At the back of a robot's elbow, a belt drive and a cable loop stand on a flat plate and need covering against weld spatter. Datum: the roll axis on the plate's rear face; y up.

On the axis a 32 mm plastic tube ends 60.5 mm from the plate, within your part's back, held by a rubber grommet that wants a 40 mm hole; the torch lead inside it runs on out. The belt drive reaches down to a pulley at (0, -84.5) under a guard 37 mm in radius. The guard stands 35 mm high, and round the axis it reaches 39 mm up and 42 mm to each side. Apart from the tube, the tallest thing is a connector hood, 52.5 mm high, out to x = 58.5 and y = ±16. M4 threads are at (0, 48) and (±49, -84.5).

The plate's own M5 screws, with 8.5 mm heads, must stay free: (0, 73), (±66, 31), (±70.5, -19) and (±55, -118). Operators take this off to reach the belt. 600 a year.

It shields against sparks and grips a tube lightly, so a flame-retardant PC-ABS moulding with 3 mm walls is enough.

The outline is widest at the roll axis, 67 mm to each side, because the connector hood stands there. It narrows to 54 mm at the lower pulley. That shape also passes inside all seven of the plate's screw heads, so the cover can stay on while they are checked.

It is 62 mm deep, so that the tube, at 60.5 mm, ends halfway through the 3 mm back. Inside, that leaves 59 mm, 6.5 more than the hood. The back edge is rounded to 8 mm, and the walls lean 1.2° so that the part leaves the mould.

The 40 mm hole for the grommet is formed in the flat back by the core. Three M4 screws sit in open grooves on 4 mm floors near the plate, where a straight key reaches them from behind.

The model, in CadQuery:

```python
"""Rear cover."""

import math
import cadquery as cq

DRAFT = 1.2
LEAD = 0.5
SKIN, COVER_FLOOR = 3, 4  # mouldings: wall, and what lies under a screw's head
COVE = SKIN / 2
CLEAR = {3: 3.4, 4: 4.5, 5: 5.5, 6: 6.6, 8: 9, 10: 11, 12: 13.5}
HEAD = {3: (5.5, 2.5), 4: (7, 3), 5: (8.5, 4), 6: (10, 5), 8: (13, 6), 10: (16, 8), 12: (18, 10)}  # ISO 4762: head, key
J4_CENTRES = 84.5
REAR_COVER, REAR_COVER_DEPTH = [(14, 0, 53), (-14, 0, 53), (-10, -J4_CENTRES, 44), (10, -J4_CENTRES, 44)], 62
LINER_HOLE = 40


def polar(r, angle, about=(0, 0)):
    return about[0] + r * math.cos(math.radians(angle)), about[1] + r * math.sin(math.radians(angle))


def hull(circles, inset=0):
    """A band laid round circles (u, v, r), listed anticlockwise."""
    circles, touches, edges = [(u, v, r - inset) for u, v, r in circles], [], []
    for (u0, v0, r0), (u1, v1, r1) in zip(circles, circles[1:] + circles[:1]):
        angle = math.degrees(math.atan2(v1 - v0, u1 - u0) - math.acos((r0 - r1) / math.hypot(u1 - u0, v1 - v0)))
        touches.append((cq.Vector(*polar(r0, angle, (u0, v0)), 0), cq.Vector(*polar(r1, angle, (u1, v1)), 0)))
    for (a, b), (c, _) in zip(touches, touches[1:] + touches[:1]):
        edges += [cq.Edge.makeLine(a, b), cq.Edge.makeTangentArc(b, (b - a).normalized(), c)]
    return cq.Wire.assembleEdges(edges)


def drawn(circles, z, depth, draft=DRAFT, inset=0):
    """An outline drawn up from a level by depth, narrowing by the draft."""
    near = hull(circles, inset).moved(cq.Location(cq.Vector(0, 0, z)))
    far = hull(circles, inset + depth * math.tan(math.radians(draft))).moved(cq.Location(cq.Vector(0, 0, z + depth)))
    return cq.Solid.makeLoft([near, far], True)


def coved(room, r):
    """Rounds the creases of a cover's room, over its seat."""
    solid = room.val()

    def bend(edge):
        normals = [face.normalAt(edge.positionAt(0.5)) for face in edge.ancestors(solid, "Face").Faces()]
        return math.degrees(normals[0].getAngle(normals[-1]))

    creases = [edge for edge in solid.Edges() if edge.BoundingBox().zmax > LEAD and bend(edge) > 15]
    return room.newObject(creases).fillet(r)


def tray(circles, depth, edge):
    """The outside and the room of a flat-topped cover with a rounded edge."""
    bodies = []
    for wall in (0, SKIN):
        body = drawn(circles, -wall, depth, inset=wall - wall * math.tan(math.radians(DRAFT)))
        bodies.append(cq.Workplane(obj=body).faces(">Z").edges().fillet(edge - wall))
    return bodies


REAR_COVER_SCREWS = [(0, 48, 90), (49, -J4_CENTRES, 0), (-49, -J4_CENTRES, 180)]  # place, and the way in which the groove opens
SCREW = 4


def grooves(grow=0, floor=COVER_FLOOR, flare=1):
    r, depth = HEAD[SCREW][0] / 2 + 0.8 + grow, REAR_COVER_DEPTH + 2
    return cq.Compound.makeCompound(
        [drawn([(u, v, r), (*polar(18, angle, (u, v)), r + flare)], floor, depth, -DRAFT) for u, v, angle in REAR_COVER_SCREWS]
    )


outer, room = tray(REAR_COVER, REAR_COVER_DEPTH, 8)

# The room, less the bosses behind the grooves, with its corners rounded.
hollow = coved(room.cut(grooves(SKIN - 0.5, -2, flare=4)), COVE)

holes = (
    cq.Workplane("XY", origin=(0, 0, -1))
    .pushPoints([(u, v) for u, v, _ in REAR_COVER_SCREWS])
    .circle(CLEAR[SCREW] / 2)
    .extrude(COVER_FLOOR + 2)
)
port = cq.Workplane("XY", origin=(0, 0, REAR_COVER_DEPTH - SKIN - 1)).circle(LINER_HOLE / 2).extrude(SKIN + 2)

result = outer.cut(hollow).cut(grooves()).cut(holes).cut(port)
```
